The forearm of a small robot rolls about its own axis (x) and carries a hinged wrist; 600 are needed a year. Measured from the elbow axis, the elbow's face is at x = 80 and its reducer, 80 mm wide to x = 100 and 62 mm beyond, ends at x = 116 with a 40 mm pilot, and eight M4 threads and a 4 mm dowel on 52 mm, with cables coming through its middle; the wrist hinge lies across at x = 270, where the wrist is 97 mm wide and its rear sweeps a radius of 61 mm, with a 40 mm reducer body, and four M3 and a 3 mm dowel on 47 mm, on the −y side and a 28 mm pivot with four M3 on 36 mm on the +y side. A 25 mm square motor, 80 mm long, lies across the forearm at x = 178 and drives the wrist by a belt on the −y side, the cables must stay reachable, and a blocked wrist can push back with 300 N.

Three things follow each other along x: a cup over the reducer, a box for the motor and cables, and a fork for the wrist. One sand casting in A356, laid flat and cored, joins them without screws and leaves the bores to be milled in line.

The cup starts at x = 81, 1 mm off the elbow, and ends in a floor 8 mm thick at the reducer's screws. The fork is 99 mm wide inside, 1 mm clear of the wrist on each side. Its cheeks are 5 mm thick, enough for M3 threads.

At the fork's root, x = 200, each cheek is 70 mm high and, pushed along z, carries half of 300 N on a 70 mm lever: 150 × 70 / (5 × 70² / 6) = 2.6 MPa. With the forearm rolled a quarter turn, the push comes along y, across the 5 mm, and one cheek may have to take it all: 300 × 70 / (70 × 5² / 6) = 72 MPa. That is under half of the 165 MPa or so at which sand-cast A356 yields once it is heat treated to T6, so the casting gets that treatment before it is milled. The cheeks can therefore taper toward the wrist. The box is open on top and in front, so the cables can be laid and clamped by hand, and has a rebate for a gasketed hood. The −y cheek has a window for the motor.

The part in FreeCAD (millimetres):

```python
"""Forearm."""

import math
import FreeCAD as App
import Part
from FreeCAD import Vector

SIDES = {"+X": (1, 0, 0), "-X": (-1, 0, 0), "+Y": (0, 1, 0), "-Y": (0, -1, 0), "+Z": (0, 0, 1), "-Z": (0, 0, -1)}
PITCH = {3: 0.5, 4: 0.7}
CLEAR = {3: 3.4, 4: 4.5, 5: 5.5, 8: 9}
DRILL_POINT = 140
TAP_RUN_OUT = 3  # pitches drilled under a blind thread
LEAD_IN = 0.4
SLIP_HOLE = {3: 3.02, 4: 4.02}  # reamed holes for dowels that slide in
GAP = 1  # between two links
CAST_PLAY = 1  # between a cover and a face that stays as cast


def ring(d, count, start=0):
    return [(d / 2 * math.cos(a), d / 2 * math.sin(a)) for a in (math.radians(start + 360 * k / count) for k in range(count))]


def grid(us, vs):
    return [(u, v) for u in us for v in vs]


def both(size, middle=0):
    return (middle - size, middle + size)


FOREARM_LENGTH = 270
SIZE_17_LENGTH, SIZE_17_OUT_PCD, SIZE_17_OUT_SCREWS, SIZE_17_OUT_PILOT = 36, 52, 8, 40
SIZE_11_BODY_D, SIZE_11_PCD, SIZE_11_SCREWS = 40, 47, 4
ZERO_KEY, ZERO_KEY_Y = (13, 4), 48.5
ZERO_PIN = SLIP_HOLE[4]
WRIST_ZERO_R = 25
SEAL_WIDTH, SEAL_DEPTH = 2.5, 1.1
SEAL_SINK = 2.5
FOAM_T, FOAM_REBATE, FOAM_WIDTH = 4, 2.7, 4.5
LARGE_CLAMP_SCREW = 11.5
SMALL_CLAMP_SCREW = 7.5
BELT = (16, 21, 80)
BELT_PITCH = 3


def pitch_radius(teeth):
    return teeth * BELT_PITCH / (2 * math.pi)


def centres(small, large, belt):
    """The distance between the two pulleys at which the belt is taut."""
    span = (belt - (small + large) / 2) * BELT_PITCH / 4
    return span + math.sqrt(span**2 - (pitch_radius(large) - pitch_radius(small)) ** 2 / 2)


WALL = 4.5
PAD = 1
CUP_BLEND = 3
DECK_T, DECK_PAD_R, DECK_HOLE = 8, 31, 36  # where a hollow reducer's output is bolted on
NOSE_LENGTH = 80
DECK_X = NOSE_LENGTH + SIZE_17_LENGTH
MOTOR_X = FOREARM_LENGTH - centres(*BELT)
CUP_R, CUP_FRONT_R, CUP_END, CUP_EDGE = 50.3, 47.5, 123, 5
CHEEK_Y, CHEEK_HEEL_X, CHEEK_HEEL_R, CHEEK_TIP_R = 49.5, 137, 41, 34
CHEEK_T, CHEEK_INSET = 5, 2.5
CHEEK_FACE = CHEEK_Y + CHEEK_T
CHEEK_SLOPE = math.degrees(math.asin((CHEEK_HEEL_R - CHEEK_TIP_R) / (FOREARM_LENGTH - CHEEK_HEEL_X)))
SLOPE = App.Placement(Vector(CHEEK_HEEL_X, 0, 0), App.Rotation(Vector(0, 1, 0), CHEEK_SLOPE))  # the hood's rebate and screws are laid out along the sloping top
HOOD_START = 4
HOOD_FRONT = 66.5
HOOD_BEND = 9
HOOD_T, HOOD_LEDGE, HOOD_LEDGE_T, HOOD_LAND = 3, 17.5, 7, 5.6  # the ledge's end and thickness, and the land under a front screw
HOOD_TOP_SCREWS = grid([HOOD_START + 5.5], (-15, 24))
HOOD_FRONT_SCREWS = grid(both(42), [-21])
CHEEK_COVER_SCREWS = [(117, 0), *grid([219], both(14.5))]
CHEEK_MOTOR_SLOTS = grid(both(9), both(19))
CHEEK_MOTOR_WINDOW = (31, 28)
CHEEK_WINDOW_X, CHEEK_WINDOW, CHEEK_CLAMP, CHEEK_EARTH = 170, (44, 28), (197, 0), [(135, -5)]
FOREARM_CLAMP = (143, 8)
FOREARM_CLAMP_SCREWS = grid(both(LARGE_CLAMP_SCREW, FOREARM_CLAMP[0]), FOREARM_CLAMP[1:])
TRUNNION_SHOULDER, TRUNNION_PCD = 28, 36
# kind, side, level, spots, diameter, depth, through
FOREARM_HOLES = [
    ("bore", "-X", DECK_X, [(0, 0)], SIZE_17_OUT_PILOT, 5.5, False),
    ("mill", "-X", DECK_X, [(0, 0)], DECK_HOLE, DECK_T, True),
    ("drill", "-X", DECK_X, ring(SIZE_17_OUT_PCD, SIZE_17_OUT_SCREWS, 180 / SIZE_17_OUT_SCREWS), CLEAR[4], DECK_T, True),
    ("ream", "-X", DECK_X, [(0, SIZE_17_OUT_PCD / 2)], SLIP_HOLE[4], DECK_T, True),
    ("bore", "-Y", -CHEEK_FACE, [(FOREARM_LENGTH, 0)], SIZE_11_BODY_D, CHEEK_T, True),
    ("tap", "-Y", -CHEEK_FACE, [(FOREARM_LENGTH + u, v) for u, v in ring(SIZE_11_PCD, SIZE_11_SCREWS, 180 / SIZE_11_SCREWS)] + CHEEK_COVER_SCREWS[1:], 3, CHEEK_T, True),
    ("tap", "-Y", -CHEEK_FACE, [(MOTOR_X + u, v) for u, v in CHEEK_MOTOR_SLOTS] + FOREARM_CLAMP_SCREWS, 3, CHEEK_T + WALL, True),
    ("tap", "-Y", -CHEEK_FACE, CHEEK_COVER_SCREWS[:1], 3, 6, False),
    ("ream", "-Y", -CHEEK_FACE, [(FOREARM_LENGTH + SIZE_11_PCD / 2, 0)], SLIP_HOLE[3], CHEEK_T, True),
    ("bore", "+Y", CHEEK_FACE, [(FOREARM_LENGTH, 0)], TRUNNION_SHOULDER, CHEEK_T, True),
    ("tap", "+Y", CHEEK_FACE, [(FOREARM_LENGTH + u, v) for u, v in ring(TRUNNION_PCD, 4, 45)] + CHEEK_COVER_SCREWS[1:], 3, CHEEK_T, True),
    ("tap", "+Y", CHEEK_FACE, CHEEK_COVER_SCREWS[:1], 3, 6, False),
    ("tap", "+Y", CHEEK_FACE, grid(CHEEK_CLAMP[:1], both(SMALL_CLAMP_SCREW, CHEEK_CLAMP[1])), 3, 5.5, False),
    ("drill", "+Y", CHEEK_FACE, FOREARM_CLAMP_SCREWS[:1], 8, CHEEK_T + WALL, True),
    ("tap", "+Y", CHEEK_FACE, CHEEK_EARTH, 4, CHEEK_T + WALL, True),
    ("ream", "+Y", CHEEK_FACE, [(FOREARM_LENGTH + WRIST_ZERO_R, 0)], ZERO_PIN, CHEEK_T, True),
]
PLANES = {
    "X": App.Rotation(Vector(1, 1, 1), 120),
    "Y": App.Rotation(Vector(1, 0, 0), 90),
    "Z": App.Rotation(),
}


def seat(side, level, u=0, v=0):
    """A place on a face, with z pointing out of it."""
    point = {"X": Vector(level, u, v), "Y": Vector(u, level, v), "Z": Vector(u, v, level)}[side[1]]
    x_dir = Vector(0, 1, 0) if side[1] == "X" else Vector(1, 0, 0)
    z_dir = Vector(*SIDES[side])
    return App.Placement(point, App.Rotation(x_dir, z_dir.cross(x_dir), z_dir, "ZXY"))


def seats(side, level, spots):
    return [seat(side, level, *spot) for spot in spots]


def block(xs, ys, zs, frame=App.Placement()):
    box = Part.makeBox(xs[1] - xs[0], ys[1] - ys[0], zs[1] - zs[0], Vector(xs[0], ys[0], zs[0]))
    return box.transformed(frame.toMatrix())


def prism(outline, axis, start, end, frame=App.Placement()):
    """Extrudes a face, drawn in the other two coordinates, along X, Y or Z."""
    way = Vector(*SIDES["+" + axis])
    face = outline.transformed(App.Placement(way * start, PLANES[axis]).toMatrix())
    return face.extrude(way * (end - start)).transformed(frame.toMatrix())


def polygon(corners):
    """A face through corners (u, v), or (u, v, radius) where they are rounded."""
    points = [Vector(corner[0], corner[1], 0) for corner in corners]
    turns = []
    for i, corner in enumerate(corners):
        p = points[i]
        if len(corner) == 2:
            turns.append([p])
            continue
        radius = corner[2]
        a = (points[i - 1] - p).normalize()
        b = (points[(i + 1) % len(points)] - p).normalize()
        half = a.getAngle(b) / 2
        reach = radius / math.tan(half)
        middle = (a + b).normalize() * (radius / math.sin(half) - radius)
        turns.append([p + a * reach, p + middle, p + b * reach])
    edges = []
    for i, turn in enumerate(turns):
        edges.append(Part.LineSegment(turns[i - 1][-1], turn[0]).toShape())
        if len(turn) == 3:
            edges.append(Part.Arc(*turn).toShape())
    return Part.Face(Part.Wire(edges))


def pad(size, corner, u=0, v=0):
    """A rectangle with round corners."""
    (u0, u1), (v0, v1) = both(size[0] / 2, u), both(size[1] / 2, v)
    return polygon([(u0, v0, corner), (u1, v0, corner), (u1, v1, corner), (u0, v1, corner)])


def tapered_slot(x0, r0, x1, r1):
    """A face within two circles on the u axis and their common tangents."""
    sine = (r0 - r1) / (x1 - x0)
    cosine = math.sqrt(1 - sine**2)
    a, b, c, d = [Vector(x + r * sine, way * r * cosine, 0) for x, r, way in ((x0, r0, 1), (x0, r0, -1), (x1, r1, -1), (x1, r1, 1))]
    return Part.Face(Part.Wire([
        Part.Arc(a, Vector(x0 - r0, 0, 0), b).toShape(),
        Part.LineSegment(b, c).toShape(),
        Part.Arc(c, Vector(x1 + r1, 0, 0), d).toShape(),
        Part.LineSegment(d, a).toShape(),
    ]))


def cheek_outline(inset):
    return tapered_slot(CHEEK_HEEL_X, CHEEK_HEEL_R - inset, FOREARM_LENGTH, CHEEK_TIP_R - inset)


def seal_groove(inset, face):
    """The groove for a cover's seal in the edge of a plate whose outer face is at y = face."""
    band = both(SEAL_WIDTH / 2, face - math.copysign(SEAL_SINK, face))
    return prism(cheek_outline(inset - SEAL_DEPTH), "Y", *band).cut(prism(cheek_outline(inset + SEAL_DEPTH), "Y", *band))


def zero_slot(x):
    """One link's half of the mastering slot, which lies across the joint's gap at x."""
    length, width = ZERO_KEY
    start, end = both((length - width) / 2, x)
    return prism(tapered_slot(start, width / 2, end, width / 2), "Y", ZERO_KEY_Y, ZERO_KEY_Y + WALL)


def turned(profile, place):
    """Revolves corners (radius, z) about the z axis of a place."""
    face = polygon(profile).transformed(App.Placement(Vector(), PLANES["Y"]).toMatrix())
    return face.revolve(Vector(0, 0, 0), Vector(0, 0, 1), 360).transformed(place.toMatrix())


def point_length(d):
    return d / 2 / math.tan(math.radians(DRILL_POINT / 2))


def pilot_drill(kind, d, depth):
    """Diameter and full-size depth of the drill that goes ahead of a tap."""
    if kind == "tap":
        return d - PITCH[d], depth + TAP_RUN_OUT * PITCH[d]
    return d, depth


def hole(shape, places, kind, d, depth, through=False):
    """Cuts one kind of hole at each place; seats and dowel holes get their lead-in."""
    r = d / 2
    mouth = [(r + LEAD_IN, 0), (r, -LEAD_IN)] if kind in ("bore", "ream") else [(r, 0)]
    if through or kind in ("bore", "mill"):
        floor = [(0, -depth)]
    else:
        drill, reach = pilot_drill(kind, d, depth)
        floor = [(drill / 2, -depth), (drill / 2, -reach)] * (drill < d) + [(0, -reach - point_length(drill))]
    profile = [(0, 0), *mouth, (r, -depth), *floor]
    return shape.cut([turned(profile, place) for place in places])


def forearm_skin():
    top, front, far = CHEEK_HEEL_R - HOOD_T, HOOD_FRONT - HOOD_T, FOREARM_LENGTH
    skin = prism(cheek_outline(0), "Y", *both(CHEEK_Y))
    # The fork's gap, and the rebate that the hood lies in
    gap = [(HOOD_START - CAST_PLAY, CUP_R), (HOOD_START - CAST_PLAY, top), (front, top, HOOD_BEND - HOOD_T), (front, -CUP_R), (far, -CUP_R), (far, CUP_R)]
    skin = skin.cut(prism(polygon(gap), "Y", *both(CHEEK_Y), SLOPE)).removeSplitter()
    cup = turned([(0, NOSE_LENGTH + GAP), (CUP_R, NOSE_LENGTH + GAP), (CUP_FRONT_R, CUP_END, CUP_EDGE), (0, CUP_END)], seat("+X", 0))
    skin = skin.fuse(cup).removeSplitter()
    for way in (-1, 1):
        skin = skin.fuse(prism(cheek_outline(CHEEK_INSET), "Y", way * CHEEK_Y, way * CHEEK_FACE)).removeSplitter()
    # The cup meets the round heel in the only free curves
    return skin.makeFillet(CUP_BLEND, [e for e in skin.Edges if isinstance(e.Curve, Part.BSplineCurve)])


def hood_rebate(thickness, start, end):
    """A band that lies on the floor of the gasket's rebate, from x = start on the top to z = end on the front."""
    top, front, t = CHEEK_HEEL_R - HOOD_T - FOAM_REBATE, HOOD_FRONT - HOOD_T - FOAM_REBATE, thickness
    return polygon([(start, top), (front, top, FOAM_T), (front, end), (front + t, end), (front + t, top + t, FOAM_T + t), (start, top + t)])


def forearm_casting():
    top, front, far = CHEEK_HEEL_R - HOOD_T, HOOD_FRONT - HOOD_T, FOREARM_LENGTH
    room = prism(cheek_outline(WALL), "Y", *both(CHEEK_Y - WALL))
    room = room.cut(block((0, CUP_END), both(CHEEK_Y), both(CUP_R)))
    room = room.cut(block((HOOD_START - CAST_PLAY - WALL, HOOD_LEDGE), both(CHEEK_Y), (top - HOOD_LEDGE_T, CUP_R), SLOPE))
    room = room.fuse(block((HOOD_LEDGE, far), both(CHEEK_Y - WALL), (0, CUP_R), SLOPE)).removeSplitter()
    for y, z in HOOD_FRONT_SCREWS:
        room = room.cut(prism(pad((12, 9), 3, y * 1.03, z), "X", front - 7, front, SLOPE))

    casting = forearm_skin().cut(room)
    casting = casting.cut(prism(hood_rebate(FOAM_T, HOOD_LEDGE - FOAM_WIDTH - 0.5, -CUP_R), "Y", *both(CHEEK_Y), SLOPE))
    for y, z in HOOD_FRONT_SCREWS:
        land = Part.makeCylinder(HOOD_LAND / 2, FOAM_REBATE, Vector(front - FOAM_REBATE, y, z), Vector(1, 0, 0))
        casting = casting.fuse(land.transformed(SLOPE.toMatrix()))
    casting = casting.removeSplitter()
    casting = casting.cut(turned([(0, NOSE_LENGTH), (CUP_R - WALL, NOSE_LENGTH), (CUP_FRONT_R - WALL, DECK_X + PAD, 4), (0, DECK_X + PAD)], seat("+X", 0)))
    casting = casting.fuse(Part.makeCylinder(DECK_PAD_R, DECK_T, Vector(DECK_X, 0, 0), Vector(1, 0, 0))).removeSplitter()
    casting = casting.cut(prism(pad(CHEEK_MOTOR_WINDOW, 3, MOTOR_X), "Y", 0, -CHEEK_FACE))
    return casting.cut(prism(pad(CHEEK_WINDOW, 8, CHEEK_WINDOW_X), "Y", 0, CHEEK_FACE))


def hood_seats(sink=0):
    """The screws of the hood: on its top, and on its front."""
    return [[SLOPE * place for place in row] for row in (seats("+Z", CHEEK_HEEL_R - sink, HOOD_TOP_SCREWS), seats("+X", HOOD_FRONT - sink, HOOD_FRONT_SCREWS))]


forearm = forearm_casting()
for face in both(CHEEK_FACE):
    forearm = forearm.cut(seal_groove(CHEEK_INSET, face))
forearm = forearm.cut(zero_slot(NOSE_LENGTH + GAP / 2))
for kind, side, level, spots, d, depth, through in FOREARM_HOLES:
    forearm = hole(forearm, seats(side, level, spots), kind, d, depth, through)
for row in hood_seats(HOOD_T):
    forearm = hole(forearm, row, "tap", 3, 7, True)

result = forearm.removeSplitter()
Part.show(result)
```
